A container spreader's frame has two parallel tunnels, in which telescopic beams slide. One wall divides them, made as two equal halves that meet at mid-length. Design a half.

Datum: mid-length of the frame, and the roof of the container.

- Frame flanges lie at heights of 80 mm and 721 mm.
- The frame's end is at 2,815 mm; an end beam closes up to within 5 mm of it.
- Side pads, 200 mm long, guide a beam at 480 and 2,700 mm along and 400 mm high. Each is held by two M10 bolts, 55 mm either side of its middle.
- With a 40 t box, the sliding beam pushes up with 291 kN at 480 mm, shared about equally by this wall and an outer one.
- Keep the hoisted mass low.

80 halves a year, for use outdoors.

Half of 291 kN, about 146 kN, runs through this wall as shear between the inner pad and the frame's suspension. That suits a plain plate: 15.9 mm of S355, laser-cut and welded between the flanges.

Shear leaves metal to spare, so two slots of 450 × 290 mm take out weight. At a slot, 351 mm of height remains, and 146 kN over 351 × 15.9 mm is 26 MPa. The strips above and below the slot also bend, and that governs. The upper one is 174 mm deep at 150 mm from the slot's middle, where half the shear, 73 kN, bends it with 11 kN m: about 137 MPa without the flange's help, well below the 355 MPa at which the plate yields. Their round ends avoid sharp corners. They lie between the pads, centred at 820 and 1,800 mm, so each pad keeps solid plate behind it.

The pads' bolts pass through 12 mm holes at 425, 535, 2,645 and 2,755 mm. The plate fills the height between the flanges, 641 mm, and stops at 2,815 mm to leave the end beam its gap.

The part in FreeCAD (millimetres):

```python
"""Centre web."""

import FreeCAD as App
import Part
from FreeCAD import Vector

T16 = 15.88
T19 = 19.05
CLEAR = {6: 7, 10: 12, 12: 13, 16: 18, 20: 21, 24: 26}  # bolt holes
LOCK_20 = 5852 / 2
BOOM_H = 600
BOOM_LOW = 100
PAD_T = 20
PADS_Y = (480, 2700)
PAD_BOLTS = [(0, -55), (0, 55)]
TUNNEL_LOW = BOOM_LOW - PAD_T
TUNNEL_TOP = BOOM_LOW + BOOM_H + PAD_T + 1
TUNNEL_Z = BOOM_LOW + BOOM_H / 2
END_W = 174
END_T = T19
TUNNEL_END = LOCK_20 - END_W / 2 - END_T - 5


def holes(d, *points):
    return [Part.makeCylinder(d / 2, T16 + 2, Vector(-1, y, z), Vector(1, 0, 0)) for y, z in points]


def slots(length, width, *points):
    r = width / 2
    half = length / 2 - r
    cutters = []
    for y, z in points:
        low_left = Vector(-1, y - half, z - r)
        low_right = Vector(-1, y + half, z - r)
        top_right = Vector(-1, y + half, z + r)
        top_left = Vector(-1, y - half, z + r)
        wire = Part.Wire([
            Part.LineSegment(low_left, low_right).toShape(),
            Part.Arc(low_right, Vector(-1, y + length / 2, z), top_right).toShape(),
            Part.LineSegment(top_right, top_left).toShape(),
            Part.Arc(top_left, Vector(-1, y - length / 2, z), low_left).toShape(),
        ])
        cutters.append(Part.Face(wire).extrude(Vector(T16 + 2, 0, 0)))
    return cutters


PAD_FIXINGS = [at + y for at in PADS_Y for _, y in PAD_BOLTS]


def make_centre_web():
    web = Part.makeBox(T16, TUNNEL_END, TUNNEL_TOP - TUNNEL_LOW, Vector(0, 0, TUNNEL_LOW))
    cutters = slots(450, 290, (820, TUNNEL_Z + 20), (1800, TUNNEL_Z + 20))
    cutters += holes(CLEAR[10], *[(y, TUNNEL_Z) for y in PAD_FIXINGS])
    return web.cut(cutters)


result = make_centre_web()
Part.show(result)
```
